- Outer panel over a pool robot's rear roller; it also carries the hinge of the rear lid.
- Datum: floor under the robot's centre; x rearward, y sideways, z up.
- Outside follows the body's surface, in the middle plane about x 149 at z 167, 158 at z 120 and 173 at z 100.
- Chassis shelf: z 112, with holes for 3.5 mm screws at x 124.5, y ±70, driven from above with the lid open.
- Hinge rod: 5 mm across, 207 mm long, at x 139.5, z 158.5. Lid ears of 6.8 mm radius sit on it at y ±97 to ±99. The lid opens 82° and then rests on the apron.
- Lid edge at z 166.6; side shells from y ±104, which close off the rod's ends.
- Inner housing: up to x 117.2.
- Roller: 80 mm across, axis at x 161, z 40.
- Hand loads of about 25 N; sun and chlorinated water.
- 20,000 a year.

This panel is always in view and often in the sun, so it is moulded in ASA with a 3 mm wall. It ends in a lip at about x 186, above the roller and inside its reach, so the roller meets the pool wall first.

The hinge lies in a recess 15 mm deep across the top. Its floor is 8 mm below the rod and its back wall 7.5 mm in front, so the 6.8 mm ears can swing. Cheeks about 3.5 mm thick at each end have 5.2 mm holes for the rod. The rod slides in from the side, and the shells then trap it, so it needs no clips.

The shelf lies 38.5 mm below the recess floor. Two hollow columns bridge that height and carry the panel. Each has an 8 mm well for the screw's head and a 3 mm foot on the shelf, and stays about 1 mm clear of the inner housing.

The part in CadQuery (millimetres):

```python
"""Rear apron. X points forward here, against the brief's x, so the part lies at negative x."""

import math
import cadquery as cq

WALL = 3
DRAFT = 0.7
SEAM = 0.5
SIDES = (1, -1)  # left and right
CLEAR = 3.9
SKIN = [
    [(24, 0, 243), (50, 0, 240), (85, 0, 227), (118, 0, 208), (143, 0, 182), (151, 0, 155), (153, 0, 132), (158, 0, 112), (172, 0, 97), (197, 0, 85), (213, 0, 60), (211, 0, 30), (203, 0, 12), (199, 0, 0)],
    [(23, 6, 243), (49, 18, 240), (84, 35, 226), (117, 48, 207), (142, 53, 181), (150, 54, 155), (152, 54, 132), (157, 54, 112), (171, 55, 97), (196, 55, 85), (212, 55, 60), (210, 55, 30), (202, 55, 12), (198, 55, 0)],
    [(22, 11, 243), (46, 34, 240), (80, 68, 225), (112, 92, 204), (138, 101, 180), (147, 103, 155), (150, 103, 132), (154, 103, 112), (168, 104, 97), (193, 105, 85), (209, 106, 60), (207, 106, 30), (199, 106, 12), (195, 106, 0)],
    [(19, 15, 243), (41, 49, 240), (71, 95, 225), (102, 127, 204), (125, 139, 180), (133, 141, 155), (137, 142, 132), (143, 144, 112), (161, 147, 97), (189, 150, 85), (206, 153, 60), (204, 153, 30), (196, 151, 12), (191, 147, 0)],
    [(15, 19, 243), (33, 59, 240), (59, 114, 225), (85, 152, 206), (104, 168, 183), (110, 172, 156), (114, 174, 132), (124, 176, 112), (150, 179, 97), (183, 186, 86), (200, 190, 58), (198, 192, 30), (188, 187, 14), (180, 168, 0)],
    [(11, 22, 243), (23, 66, 240), (43, 125, 227), (63, 169, 212), (77, 185, 192), (82, 189, 164), (87, 191, 137), (95, 192, 114), (123, 195, 93), (152, 200, 72), (165, 205, 47), (166, 203, 23), (162, 192, 11), (156, 172, 0)],
    [(6, 23, 243), (11, 71, 240), (22, 131, 230), (34, 176, 218), (42, 193, 199), (45, 196, 172), (49, 197, 146), (57, 197, 123), (82, 205, 100), (107, 211, 77), (120, 212, 50), (124, 205, 29), (123, 187, 17), (121, 171, 0)],
    [(0, 24, 243), (-1, 72, 241), (1, 132, 233), (5, 178, 221), (8, 195, 203), (9, 198, 176), (10, 199, 152), (14, 199, 133), (28, 213, 118), (46, 218, 92), (59, 218, 61), (61, 207, 44), (61, 181, 34), (62, 171, 0)],
    [(-4, 24, 243), (-11, 72, 242), (-17, 131, 234), (-23, 177, 222), (-27, 195, 203), (-29, 198, 178), (-31, 199, 156), (-33, 199, 139), (-35, 215, 129), (-32, 220, 100), (-26, 220, 70), (-24, 207, 56), (-24, 180, 48), (-23, 171, 0)],
    [(-8, 23, 243), (-20, 70, 242), (-36, 128, 235), (-50, 173, 222), (-58, 191, 204), (-61, 195, 179), (-64, 196, 155), (-70, 196, 135), (-81, 211, 119), (-90, 216, 92), (-92, 216, 61), (-91, 206, 43), (-88, 184, 33), (-88, 172, 0)],
    [(-12, 21, 243), (-28, 66, 242), (-52, 122, 233), (-73, 165, 221), (-84, 182, 203), (-88, 186, 176), (-91, 188, 150), (-101, 189, 127), (-120, 200, 104), (-139, 206, 78), (-149, 208, 48), (-149, 206, 24), (-146, 192, 12), (-142, 174, 0)],
    [(-16, 18, 243), (-36, 58, 241), (-65, 111, 232), (-93, 150, 219), (-107, 165, 200), (-111, 169, 172), (-115, 172, 145), (-126, 175, 121), (-151, 181, 99), (-183, 187, 85), (-200, 192, 57), (-199, 194, 30), (-189, 188, 14), (-179, 170, 0)],
    [(-19, 15, 243), (-43, 48, 241), (-76, 93, 231), (-107, 124, 216), (-124, 137, 195), (-132, 140, 169), (-136, 141, 143), (-143, 144, 119), (-161, 147, 99), (-189, 150, 85), (-206, 153, 60), (-204, 153, 30), (-196, 151, 12), (-191, 147, 0)],
    [(-22, 11, 243), (-47, 35, 241), (-83, 67, 231), (-115, 91, 215), (-137, 100, 194), (-145, 103, 168), (-148, 104, 142), (-153, 104, 119), (-168, 104, 99), (-193, 105, 85), (-209, 106, 60), (-207, 106, 30), (-199, 106, 12), (-195, 106, 0)],
    [(-23, 6, 243), (-50, 18, 241), (-86, 35, 231), (-119, 48, 216), (-141, 54, 194), (-149, 54, 167), (-151, 54, 142), (-156, 54, 119), (-171, 55, 99), (-196, 55, 85), (-212, 55, 60), (-210, 55, 30), (-202, 55, 12), (-198, 55, 0)],
    [(-24, 0, 243), (-51, 0, 241), (-87, 0, 231), (-120, 0, 217), (-142, 0, 194), (-150, 0, 167), (-152, 0, 142), (-157, 0, 119), (-172, 0, 99), (-197, 0, 85), (-213, 0, 60), (-211, 0, 30), (-203, 0, 12), (-199, 0, 0)],
]
CROWN_Z = SKIN[0][0][2]
PANEL_Y = 104
LIP_X = -186
LID_FOOT_Z = 166  # the seam under the top frame
ROD_D = 5
ROD_X = -139.5
ROD_DROP = 7.5
RECESS_H, RECESS_Y = 15, 100
APRON_SCREW, APRON_WELL = (-124.5, 70), 6.9  # (x, y), and the room round it
SHELF_Z = 112
SIDE_JOINT = 8  # a line of SKIN on the flank, clear of lids and aprons


def tan(angle):
    return math.tan(math.radians(angle))


def prism(x0, x1, y0, y1, start, end, r=0, draft=DRAFT):
    """A rectangle with corner radius r, extruded from start to end, narrowing by the draft."""

    def section(inset):
        sketch = cq.Sketch().rect(x1 - x0 - 2 * inset, y1 - y0 - 2 * inset)
        return sketch.vertices().fillet(r - inset).reset() if r else sketch

    far = section(abs(end - start) * tan(draft)).moved(cq.Location(cq.Vector(0, 0, end - start)))
    return (
        cq.Workplane("XY", origin=((x0 + x1) / 2, (y0 + y1) / 2, start))
        .placeSketch(section(0), far)
        .loft(ruled=True)
    )


def peg(x, y, d, start, end, draft=DRAFT):
    """A round boss or hole, d across at start, narrowing upward by the draft."""
    height = end - start
    cone = cq.Solid.makeCone(d / 2, d / 2 - height * tan(draft), height, cq.Vector(x, y, start), cq.Vector(0, 0, 1))
    return cq.Workplane(obj=cone)


def blend(points, t):
    """A cubic B-spline of the points at t, counted from the second point."""
    k = min(int(t), len(points) - 4)
    f = t - k
    weights = ((1 - f) ** 3, 3 * f**3 - 6 * f * f + 4, -3 * f**3 + 3 * f * f + 3 * f + 1, f**3)
    return [sum(w * p[i] for w, p in zip(weights, points[k:k + 4])) / 6 for i in range(3)]


def skin(inset=0, joint=0):
    """The body's outer form as one solid, or the room inset inside it. The loft's rings close at that line of SKIN."""
    beyond = lambda a, b: [2 * p - q for p, q in zip(a, b)]
    lines = SKIN + [[(x, -y, z) for x, y, z in line] for line in SKIN[-2:0:-1]]
    lines = [[beyond(*line[:2]), *line, beyond(line[-1], line[-2])] for line in lines[joint:] + lines[:joint]]
    lines, around, down = lines[-1:] + lines + lines[:2], 2 * len(lines), 2 * len(SKIN[0]) - 1
    rings = []
    for row in range(down):
        ring, lower = [[blend(line, row / 2 + step) for line in lines] for step in (0, 0.001)]
        points = []
        for k in range(around):
            p = cq.Vector(*blend(ring, k / 2))
            fall = (cq.Vector(*blend(lower, k / 2)) - p).normalized()
            along = (cq.Vector(*blend(ring, k / 2 + 0.001)) - p).normalized()
            p = p - fall.cross(along).normalized() * inset
            points.append(cq.Vector(p.x, p.y, {0: CROWN_Z - inset, down - 1: inset}.get(row, p.z)))
        edge = cq.Edge.makeSpline(points, periodic=True, parameters=list(range(around + 1)))
        rings.append(cq.Wire.assembleEdges([edge]))
    return cq.Workplane(obj=cq.Solid.makeLoft(rings))


top, back = LID_FOOT_Z - SEAM, ROD_X + 7.5
floor, half = top - RECESS_H, PANEL_Y - 0.3
screw_x = APRON_SCREW[0]

face = (
    skin(joint=SIDE_JOINT)
    .cut(cq.Workplane("XY", origin=(0, 0, top)).box(500, 500, 260 - top, centered=(True, True, False)))
    .cut(prism(-200, back, -RECESS_Y, RECESS_Y, floor, top + 2, r=1, draft=-1))
    .cut(prism(back + WALL, 0, -250, 250, floor, top + 2, draft=-1))
)
for side in SIDES:
    y = side * APRON_SCREW[1]
    face = face.cut(peg(screw_x, y, 8, SHELF_Z + WALL, floor + 1, draft=-DRAFT))
    face = face.cut(peg(screw_x, y, CLEAR, SHELF_Z - 2, SHELF_Z + WALL + 1, draft=-DRAFT))

stock = (
    prism(LIP_X - 0.5, screw_x - 5, -half, half, top + 1, 75, draft=0.6)
    .cut(skin(WALL, SIDE_JOINT))
    .union(prism(-170, back + WALL + 1, -half, half, top + 1, floor - WALL, draft=0.6))
)
for side in SIDES:  # wells for the screws
    y = side * APRON_SCREW[1]
    stock = stock.union(prism(back, screw_x + APRON_WELL, y - 11, y + 11, floor + 1, floor - WALL, r=4))
    stock = stock.union(peg(screw_x, y, 12.4, SHELF_Z, floor - 1, draft=-DRAFT))

piece = face.intersect(stock)
for side in SIDES:
    start = cq.Vector(ROD_X, side * (RECESS_Y - 2), LID_FOOT_Z - ROD_DROP)
    rod_hole = cq.Solid.makeCylinder((ROD_D + 0.2) / 2, 150 - (RECESS_Y - 2), start, cq.Vector(0, side, 0))
    piece = piece.cut(cq.Workplane(obj=rod_hole))

result = piece
```
